A hand knob sets the pressure of the roll that straightens our welding wire. The knob needs a firm nut, and this part is to provide it, standing on the edge of the feeder's 10 mm steel plate.

Use the point where the knob's axis crosses the plane of that edge. The axis is square to the edge and runs 12.5 mm to one side of the plate's mid-plane. The edge has two M5 threads in its mid-plane, 11 mm above the axis and 42 mm below it, each 11 mm deep. M5 × 40 screws are in stock. The knob has an M8 stud, 60 mm long, and is locked by a nut on the part's outer face. Its tip must reach its seat in a lever, 10 mm behind the edge.

Allow 500 N along the stud, pushing the part off the plate. There's vibration, and flux dust. Quantity: 12 a year.

Square bar gives the thread its length and the screws their seat without any milling. I saw 30 mm bar in 6061-T6 to about 76 mm, one end slanted by 12 degrees, then drill, tap and powder-coat it.

The bar is 30 mm wide because the knob's axis lies 12.5 mm beside the plate's middle. One face is flush with the plate, and the rest overhangs on the knob's side.

The M8 thread is 18 mm long, more than twice its diameter, which suits aluminium and a knob that is turned often. The 12 mm next to the plate are opened to 9 mm, so the stud runs free there.

The two M5 screws pass through the full 30 mm in 5.5 mm holes and reach 10 mm into the plate. The knob pushes beside them, so the bar pries on the plate 1 mm short of its far edge, where the bar's rounded corner begins: 500 × 16.5 / 4 = 2,060 N. The upper screw takes 42 / 53 of that, 1,630 N, which an M5 holds.

CAD program (OpenSCAD, mm):

```openscad
// Straightener arm.
//
// x runs out from the plate's edge, y up along it from the knob's axis. z = 0 is
// the plate's face on the knob's side, so the axis lies at z = -7.5.

$fn = 96;

FEEDER_Y = -20;
FEEDER_T = 10;
KNOB_Y = -12.5;
ARM_BAR = 30;
ARM_MITRE = 12;
ARM_ENDS = [-52, 21];
ARM_SCREWS = [-42, 11];
eps = 0.01;

// A hole along x into the face at x = 0.
module bore(d, depth, y, z) {
    translate([-eps, y, z])
        rotate([0, 90, 0])
            cylinder(d = d, h = depth + eps);
}

// A square bar that stands on the feeder plate's edge, with a knob's axis along x.
module feeder_arm() {
    low = ARM_ENDS[0];
    high = ARM_ENDS[1];
    top = high + ARM_BAR / 2;

    difference() {
        translate([ARM_BAR / 2, top, FEEDER_T - ARM_BAR / 2])
            rotate([90, 0, 0])
                linear_extrude(top - low)
                    offset(r = 1)
                        square(ARM_BAR - 2, center = true);

        // mitred upper end
        translate([ARM_BAR / 2, high, FEEDER_T - ARM_BAR / 2])
            rotate([0, 0, -ARM_MITRE])
                translate([-ARM_BAR, 0, -ARM_BAR])
                    cube(2 * ARM_BAR);

        for (y = ARM_SCREWS)
            bore(5.5, ARM_BAR + eps, y, FEEDER_T / 2);
    }
}

difference() {
    feeder_arm();
    bore(8, ARM_BAR + eps, 0, FEEDER_Y - KNOB_Y);
    bore(9, ARM_BAR - 18, 0, FEEDER_Y - KNOB_Y);
}
```
